The operating controls of a benchtop vacuum oven sit on one front plate. Positions are in mm from its centre, right and up.

- It covers a 340 x 117 opening in a steel face 372 x 153. Six 3.5 mm tapping screws go in at 0 and ±130, height ±66.
- Rocker switch: snaps into a cut-out 22 wide, 30 high, at (-123, 0).
- Thermostat: 6 mm shaft at (-33, 0), M4 screws 22.5 to either side. Its knob is 34.8 across and turns 288° clockwise, starting 36° below horizontal left. Users need a lasting scale.
- Lamp: 8 mm hole at (-33, -43.5).
- Gauge: 63 case, 75 bezel, at (82, 0).
- Valves: threaded necks, M18 at (147, -39) and M12 at (147, 39).
- An M4 earth stud is welded behind at (-85, -35).
- Fingers push with up to 50 N. Alcohol wiping.
- 500 a year.

Many openings and a scale must keep their places relative to each other, so one laser set-up both cuts and engraves the plate. No punch tool is needed for 500 a year.

The sheet is 1.5 mm aluminium 5052. It does not rust, so only the front is painted and the rear stays bare for the earth stud. A 50 N push in mid-panel bends an uncut sheet over the 117 mm span by about 0.0169 x 50 x 117² x 10.9 / (70,000 x 1.5³) = 0.5 mm. The openings add to that.

At 357 x 143 mm it overlaps the opening by 8.5 mm at the sides and 13 mm above and below, where the screws need land.

The gauge's hole is 64 mm, so the bezel still covers 5.5 mm all round. The valve holes are 0.4 mm over their threads.

The scale's ticks start 18.5 mm from the shaft's axis, just outside the knob. Beyond them nine dots grow with the setting. All are engraved 0.3 mm deep, so the colour filling lies below the wiping cloth.

Two of the scale's 17 places have no tick. They lie straight left and right of the shaft, under the 8 mm heads of the thermostat's screws, which reach from 18.5 to 26.5 mm from the axis. Dots mark the same settings. The dots' circle has a radius of 30.5 mm, which keeps the seventh dot 0.9 mm clear of the right head. At 29 mm the head would cover 0.6 mm of it.

CAD program (CadQuery, mm):

```python
"""Control panel."""

import cadquery as cq

SIDES = (-1, 1)
CLEAR = {3: 3.4, 3.5: 4.2, 4: 4.5, 6: 6.6}
BOTTOM_Z = 8
CONSOLE_Z = 161
PANEL_WIDTH, PANEL_HEIGHT, PANEL_R, PANEL_T = 357, 143, 12, 1.5
PANEL_Z = (BOTTOM_Z + CONSOLE_Z) / 2
PANEL_SCREWS = [(x, s * 66) for s in SIDES for x in (-130, 0, 130)]
SWITCH_X = -123
SWITCH_CUTOUT = (22, 30)
DIAL_X, DIAL_SCREW_PITCH = -33, 45
DIAL_START, DIAL_SWEEP, DIAL_STEPS = 216, 288, 8
DIAL_TICK, DOT_CIRCLE, ENGRAVED = (18.5, 23.5, 0.5), 30.5, 0.3  # a tick's inner radius, outer radius and width
DOTS = [(DIAL_START - k * DIAL_SWEEP / DIAL_STEPS, 1 + 0.35 * k) for k in range(DIAL_STEPS + 1)]  # angle, radius
TICKS = [DIAL_START - k * DIAL_SWEEP / (2 * DIAL_STEPS) for k in range(2 * DIAL_STEPS + 1) if k not in (2, 12)]  # angles, less the two under the thermostat's screws
LAMP_Z = 41
LAMP_HOLE = 8
GAUGE_X = 82
GAUGE_HOLE = 64
VALVE_X = 147
VACUUM = (PANEL_Z - 39, 18)  # z, bonnet
VENT = (PANEL_Z + 39, 12)
SHAFT_HOLE = 10


def pair(pitch):
    return [(s * pitch / 2, 0) for s in SIDES]


def ticks(angles, inner, outer, wide):
    marks = cq.Workplane("XY", origin=(DIAL_X, 0, PANEL_T))
    for angle in angles:
        marks = marks.polarArray((inner + outer) / 2, angle, 0, 1).rect(outer - inner, wide)
    return marks


panel = (
    cq.Workplane("XY")
    .rect(PANEL_WIDTH, PANEL_HEIGHT)
    .extrude(PANEL_T)
    .edges("|Z")
    .fillet(PANEL_R)
    .faces(">Z")
    .workplane(origin=(0, 0, PANEL_T))
    .pushPoints([(SWITCH_X, 0)])
    .rect(*SWITCH_CUTOUT)
    .cutThruAll()
)
for points, d in ((PANEL_SCREWS, CLEAR[3.5]), ([(DIAL_X + x, 0) for x, _ in pair(DIAL_SCREW_PITCH)], CLEAR[4]), ([(DIAL_X, 0)], SHAFT_HOLE),
                  ([(DIAL_X, LAMP_Z - PANEL_Z)], LAMP_HOLE), ([(GAUGE_X, 0)], GAUGE_HOLE),
                  *(([(VALVE_X, z - PANEL_Z)], bonnet + 0.4) for z, bonnet in (VACUUM, VENT))):
    panel = panel.pushPoints(points).hole(d)

# Temperature scale: ticks, and dots that grow with the setting
scale = ticks(TICKS, *DIAL_TICK)
for angle, radius in DOTS:
    scale = scale.polarArray(DOT_CIRCLE, angle, 0, 1).circle(radius)
panel = panel.cut(scale.extrude(-ENGRAVED))

result = panel
```
